The aircraft must be visible through this cover while it rides in its remote. Datum: middle of the remote's back; x across, y up the face, z outward.

The cover sits in a seat from y −30.6 to 25.5, 77.2 mm wide at the top and 78 mm at the bottom, narrowing to 37 mm between y −12 and 10.6 to leave room for thumbs. The seat's ledge is at z 28.9. Bearings for Ø3.1 lie at x ±38.6 to ±41.6, on an axis at y 27.2, z 32.5; the cover is laid into them before the case is closed. It opens 180°. At the other end a slot, 11 mm wide, goes through the 1.5 mm ledge, with its far edge at y −30.6; the cover can catch under that edge.

Inside, hubs at x ±18, y ±18 reach z 39.0 and blades lie at z 36.8. The propellers are 32 mm across; they are stowed turned across the face, outer tips a little toward the nearer end of the seat, and the guards are taken off first. A child opens it with one finger, thousands of times. Volume: 200,000 a year.

Clear, tough and springy enough for its own catch: that points to PC, moulded against polished steel.

The walls are 1.2 mm thick and follow the seat with 0.3 mm of room. The top is at z 41, so the ceiling clears the hubs by 0.8 mm.

The hinge is one piece with the lid: a 3.4 mm bar that ends in 2.8 mm pins, with 0.15 mm of play all round. Below the bar the wall is left off, because it would swing into the bay.

The catch is a hook 10 mm wide, freed by a slit at each side. Its arm is about 11.5 mm long and its barb catches 0.7 mm under the ledge. The force to bend it is 3 × 2,300 × 1.44 × 0.7 / 11.5³ = 4.6 N, with a strain near 1 %, which suits frequent use. Both flanks of the barb slope, so a pull opens it. The upper flank stands at 30° to the pull; with a friction of 0.5 against the ABS case, that takes 4.6 × (0.5 + 0.58) / (1 − 0.5 × 0.58) = 7 N, which a child's single finger can give. A flank at 50° would shorten the arm to 10.8 mm and take 5.5 × (0.5 + 1.19) / (1 − 0.5 × 1.19) = 23 N, which is too much. The end wall is smooth and leans inward, so by itself it gives a finger no hold. It therefore has a lip above the hook, 12 mm wide and 2 mm deep, with its underside at z 38, clear of the slits; a slide in the mould forms it.

The model, in FreeCAD:

```python
"""Bay lid."""

import math
import FreeCAD as App
import Part
from FreeCAD import Vector

DRAFT = 1
BLADE_Z = 23
INNER = 1.5
LID = ((38.3, 25.2, 1.5), (38.3, 16.3, 6), (18.2, 10.6, 10), (18.2, -12, 11), (38.7, -16, 7), (38.7, -30.3, 7))
LID_PLAY, LID_WALL, LID_KNEE, LID_TOP, LID_DRAFT, LID_ROUND = 0.3, 1.2, 37.8, 41, 2, 2.2
LEDGE = 28.9
POCKET_FLOOR = 13.8
HINGE_Y = 27.2
HINGE_D = 3.4
PIN_D = 2.8
PIN_END = 41.3
HINGE_Z = POCKET_FLOOR + BLADE_Z - 4.3  # close under the stowed blades, so that the lid's wings swing past them
LID_HEEL = 23.5
CATCH_W, CATCH_SLIT, CATCH_ROOT, CATCH_BARB, CATCH_FLANK = 10, 1, 37.6, 1, 30  # the flank's angle is to the pull: at 50 a child's finger couldn't free it
FINGER_LIP, FINGER_LIP_Z = ((6.1, -28.9, 0.3), (6, -32, 1.2)), (38, 39.2)  # right half of its outline, rooted in the end wall, and its heights


def lean(height, degrees=DRAFT):
    return height * math.tan(math.radians(degrees))


def block(x0, x1, wide, z0, z1, draft=0, y=0):
    """A block from x0 to x1, centred on y, that narrows from z0 to z1."""
    wires = []
    for z, less in ((z0, 0), (z1, lean(abs(z1 - z0), draft))):
        left, right = min(x0, x1) + less, max(x0, x1) - less
        front, back = y - wide / 2 + less, y + wide / 2 - less
        wires.append(Part.makePolygon([Vector(left, front, z), Vector(right, front, z), Vector(right, back, z),
                                       Vector(left, back, z), Vector(left, front, z)]))
    return Part.makeLoft(wires, True, True)


def outline(half, inset=0):
    """A symmetric outline with rounded corners, from its right half."""
    rows = [*half, *[(-x, y, back) for x, y, back in half[::-1]]]
    points, backs, corners = [], [], []
    for before, (x, y, back), after in zip(rows[-1:] + rows[:-1], rows, rows[1:] + rows[:1]):
        come = (Vector(x, y, 0) - Vector(before[0], before[1], 0)).normalize()
        go = (Vector(after[0], after[1], 0) - Vector(x, y, 0)).normalize()
        points.append(Vector(x, y, 0) + Vector(come.y + go.y, -come.x - go.x, 0) * (inset / (1 + come.dot(go))))
        backs.append(max(back + inset * come.cross(go).z / (1 + come.dot(go)), 0.3))
    for k, point in enumerate(points):
        ends = []
        for other in (k - 1, (k + 1) % len(points)):
            edge = points[other] - point
            ends.append(point + edge * (backs[k] / max(edge.Length, 1.05 * (backs[k] + backs[other]))))
        corners.append((ends[0], point, ends[1]))
    edges = []
    for this, following in zip(corners, corners[1:] + corners[:1]):
        curve = Part.BezierCurve()
        curve.setPoles(list(this))
        edges.append(curve.toShape())
        edges.append(Part.LineSegment(this[2], following[0]).toShape())
    return Part.Wire(edges)


def lofted(*levels):
    """A body through (height, outline, inset): straight between two levels, curved through three."""
    wires = [outline(half, inset).translated(Vector(0, 0, z)) for z, half, inset in levels]
    return Part.makeLoft(wires, True, len(levels) == 2, False, 8)


def profiled(points, reach):
    """A profile of (y, z) points, extruded by reach to both sides."""
    corners = [Vector(-reach, y, z) for y, z in points]
    return Part.Face(Part.makePolygon(corners + corners[:1])).extrude(Vector(2 * reach, 0, 0))


def pair(part):
    """A feature on the right, and its mirror image."""
    return part.fuse(part.mirror(Vector(0, 0, 0), Vector(1, 0, 0)))


def lid_body(inset):
    foot, top = LEDGE + 0.1, LID_TOP - inset
    knee = inset + lean(LID_KNEE - foot, LID_DRAFT)
    skirt = lofted((foot, LID, inset), (LID_KNEE, LID, knee))
    crown = lofted((LID_KNEE, LID, knee), (LID_KNEE + 0.7 * (top - LID_KNEE), LID, knee + 0.33 * (LID_ROUND - inset / 2)), (top, LID, knee + LID_ROUND - inset / 2))
    return skirt.fuse(crown)


def barb_height():
    """Where the tip of the lid's barb lies."""
    return LEDGE - INNER - 0.05 - lean(CATCH_BARB - LID_PLAY, 90 - CATCH_FLANK)


def catch_tab():
    """The lid's hook below its rim; both flanks of the barb slope, so that a pull on the lid frees it."""
    face, tip = LID[-1][1], barb_height()
    return profiled([(face, LEDGE + 0.1), (face, tip + lean(CATCH_BARB, 90 - CATCH_FLANK)), (face - CATCH_BARB, tip), (face + 0.2, tip - 2), (face + LID_WALL - 0.1, tip - 2),
                     (face + LID_WALL, LEDGE + 0.1)], CATCH_W / 2)


def finger_lip():
    """A finger's hold on the end wall, above the hook; a slide in the mould forms it."""
    foot, top = FINGER_LIP_Z
    return lofted((foot, FINGER_LIP, 0.3), ((foot + top) / 2, FINGER_LIP, 0), (top, FINGER_LIP, 0.3))


def lid_heel():
    """What is left off the lid below its hinge, because it would swing into the bay."""
    return profiled([(LID_HEEL - 1, LEDGE), (LID_HEEL, HINGE_Z), (2 * HINGE_Y, HINGE_Z), (2 * HINGE_Y, LEDGE)], 2 * PIN_END)


def catch_slits():
    """They free the hook's arm."""
    return pair(block(CATCH_W / 2, CATCH_W / 2 + CATCH_SLIT + 0.2, 6, LEDGE, CATCH_ROOT, 0.5, LID[-1][1]))


def make_bay_lid():
    web = HINGE_Y - LID[0][1] + LID_WALL - 0.4
    lid = lid_body(0).cut(lid_body(LID_WALL)).cut(lid_heel())
    bar = Part.makeCylinder(HINGE_D / 2, 2 * LID[0][0], Vector(-LID[0][0], HINGE_Y, HINGE_Z), Vector(1, 0, 0))
    pin = Part.makeCylinder(PIN_D / 2, 2 * PIN_END, Vector(-PIN_END, HINGE_Y, HINGE_Z), Vector(1, 0, 0))
    pin = pin.makeChamfer(0.3, [e for e in pin.Edges if isinstance(e.Curve, Part.Circle)])
    lid = lid.fuse(bar).fuse(pin)
    lid = lid.fuse(block(0.3 - LID[0][0], LID[0][0] - 0.3, web, HINGE_Z, HINGE_Z + HINGE_D / 2 - 0.2, DRAFT, HINGE_Y - web / 2))  # web from the bar to the wall
    lid = lid.removeSplitter()
    lid = lid.cut(catch_slits())
    return lid.fuse(catch_tab()).fuse(finger_lip())


result = make_bay_lid()
Part.show(result)
```
